Sliding on a 12 mm steel tube, this part moves the three braces of a music stand's tripod together and locks them open. With its M4 lock screw as the height datum, the brace pivots lie at the same height, 15.5 mm from the tube's axis and 120° apart; the screw enters midway between two of them. Each brace is 2 mm thick, with an end of 4 mm radius on a 2.5 mm rivet. In the open position a 2.5 × 16 mm pin crosses the tube 5 mm below the screw and parallel to it, and the screw's point fits a conical seat in the tube. The open tripod pushes upward with 190 N, and folding takes 218 mm of travel. The screw's plated pitch diameter is 3.62 mm. Indoor use; 30,000 a year.

The screw's point carries the 190 N, so the thread must be long and the part must stop where the point finds its seat. I give the M4 thread 8 mm, two diameters, in an 8 mm boss, tapped 0.1 mm oversize for the plated screw.

A pocket in the underside drops over the stop pin. Its ceiling is 0.2 mm above the pin when the screw is home, so the part lands slightly low and the conical point lifts it into place. The pocket is 16.8 × 3.5 mm at its ceiling, around a 16 × 2.5 mm pin.

It is a zinc die casting with 2° of draft from the height of the pivots. The 19 mm ring is bored 12.3 mm for 0.3 mm of sliding play. Fork slots are 2.3 mm wide and start 4.5 mm inside the pivots, just clear of the braces' round ends. Bore, thread and 2.7 mm eyes are machined, and the finish is nickel.

The part in FreeCAD (millimetres):

```python
"""Runner."""

import math

import FreeCAD as App
import Part
from FreeCAD import Vector

DRAFT = 2
EYE = 2.7
PIN_D = 2.5
PIN_L = 16
BASE_D = 12
COLLAR_EDGE = 0.6
BOSS_D = 8
SCREW_M = 4
LEGS = 3
BRACE_T = 2
RING_D, RING_H, FORK_W, FORK_ROOT, FORK_R, FORK_PLAY = 19, 12, 9, 11, 1, 0.3
RUNNER_EYE = 15.5
RUNNER_BORE = BASE_D + 0.3
RUNNER_THREAD = 2 * SCREW_M
STOP_DROP, STOP_PLAY = 5, 0.2               # a pocket under the runner lands on the pin, and the screw's point lifts it off

O = Vector(0, 0, 0)
X = Vector(1, 0, 0)
Y = Vector(0, 1, 0)
Z = Vector(0, 0, 1)


def polar(radius, angle, z=0):
    """A point at an angle in degrees."""
    a = math.radians(angle)
    return Vector(radius * math.cos(a), radius * math.sin(a), z)


def rounded_rect(length, width, radius, z):
    """A centred rectangle with round corners, as a wire."""
    x, y = length / 2 - radius, width / 2 - radius
    arcs = []
    for i, (sx, sy) in enumerate([(1, 1), (-1, 1), (-1, -1), (1, -1)]):
        centre = Vector(sx * x, sy * y, z)
        arcs.append([centre + polar(radius, 90 * i + a) for a in (0, 45, 90)])
    edges = []
    for i, arc in enumerate(arcs):
        edges.append(Part.Arc(*arc).toShape())
        edges.append(Part.LineSegment(arc[2], arcs[(i + 1) % 4][0]).toShape())
    return Part.Wire(edges)


def drafted_pocket(length, width, radius, height):
    """The space of a pocket that widens upwards from z = 0."""
    grow = height * math.tan(math.radians(DRAFT))
    return Part.makeLoft([
        rounded_rect(length, width, radius, 0),
        rounded_rect(length + 2 * grow, width + 2 * grow, radius + grow, height),
    ], True, True)


def boss(reach):
    """The boss for a thumb screw, along x."""
    body = Part.makeCylinder(BOSS_D / 2, reach, O, X)
    rim = [e for e in body.Edges if e.CenterOfMass.x > reach - 0.01]
    return body.makeFillet(COLLAR_EDGE, rim)


def spider_plan(reach, inset, z):
    """The outline of the ring and its arms, drawn in by inset."""
    ring = RING_D / 2 - inset
    half = FORK_W / 2 - inset
    radius = FORK_R + inset
    far = reach + RING_H

    # centre of the fillet between the ring and an arm
    cy = FORK_W / 2 + FORK_R
    cx = math.sqrt((RING_D / 2 + FORK_R) ** 2 - cy ** 2)
    angle = math.degrees(math.atan2(cy, cx))
    mid = Vector(cx, cy, z) + polar(radius, (angle + 450) / 2)

    edges = []
    for i in range(LEGS):
        turn = App.Rotation(Z, i * 360 / LEGS)
        p = [turn.multVec(v) for v in (
            polar(ring, -angle, z),
            Vector(mid.x, -mid.y, z),
            Vector(cx, -half, z),
            Vector(far, -half, z),
            Vector(far, half, z),
            Vector(cx, half, z),
            mid,
            polar(ring, angle, z),
            polar(ring, 180 / LEGS, z),
            polar(ring, 360 / LEGS - angle, z),
        )]
        edges += [
            Part.Arc(p[0], p[1], p[2]).toShape(),
            Part.LineSegment(p[2], p[3]).toShape(),
            Part.LineSegment(p[3], p[4]).toShape(),
            Part.LineSegment(p[4], p[5]).toShape(),
            Part.Arc(p[5], p[6], p[7]).toShape(),
            Part.Arc(p[7], p[8], p[9]).toShape(),
        ]
    return Part.Wire(edges)


def spider(link_t, reach):
    """A ring with three forks, none on +x; it is parted at the height of the eyes."""
    y = RING_D / 2 + 1
    h = RING_H / 2
    a, b = Vector(0, -y, -h), Vector(reach, -y, -h)
    c, d = Vector(reach, -y, h), Vector(0, -y, h)
    profile = Part.Wire([
        Part.LineSegment(a, b).toShape(),
        Part.Arc(b, Vector(reach + h, -y, 0), c).toShape(),
        Part.LineSegment(c, d).toShape(),
        Part.LineSegment(d, a).toShape(),
    ])
    side = Part.Face(profile).extrude(Vector(0, 2 * y, 0))
    side = side.cut(Part.makeCylinder(EYE / 2, 2 * y + 2, Vector(reach, -y - 1, 0), Y))
    sides = side.multiFuse([side.rotated(O, Z, i * 360 / LEGS) for i in range(1, LEGS)])
    sides = sides.removeSplitter()

    inset = RING_H * math.tan(math.radians(DRAFT))
    half = Part.makeLoft([
        spider_plan(reach, 0, 0),
        spider_plan(reach, inset, RING_H),
    ], True, True)
    slot = drafted_pocket(2 * reach, link_t + FORK_PLAY, FORK_R / 2, RING_H)
    slot = slot.translated(Vector(FORK_ROOT + reach, 0, 0))
    for i in range(LEGS):
        half = half.cut(slot.rotated(O, Z, i * 360 / LEGS))

    body = half.fuse(half.mirror(O, Z)).common(sides).removeSplitter()
    return body.rotated(O, Z, 180 / LEGS)


def runner_body():
    pocket = drafted_pocket(PIN_L + 0.8, PIN_D + 1, FORK_R, RING_H / 2)
    floor = [e for e in pocket.Edges if e.CenterOfMass.z < 0.01]
    pocket = pocket.makeFillet(FORK_R / 2, floor)
    pocket = pocket.rotated(O, X, 180)
    pocket = pocket.translated(Vector(0, 0, PIN_D / 2 + STOP_PLAY - STOP_DROP))
    return (
        spider(BRACE_T, RUNNER_EYE)
        .fuse(boss(RUNNER_BORE / 2 + RUNNER_THREAD))
        .cut(pocket)
    )


bore = Part.makeCylinder(RUNNER_BORE / 2, 2 * RING_H, Vector(0, 0, -RING_H))
thread = Part.makeCylinder(SCREW_M / 2, RING_D, O, X)

result = runner_body().cut(bore).cut(thread).removeSplitter()
Part.show(result)
```
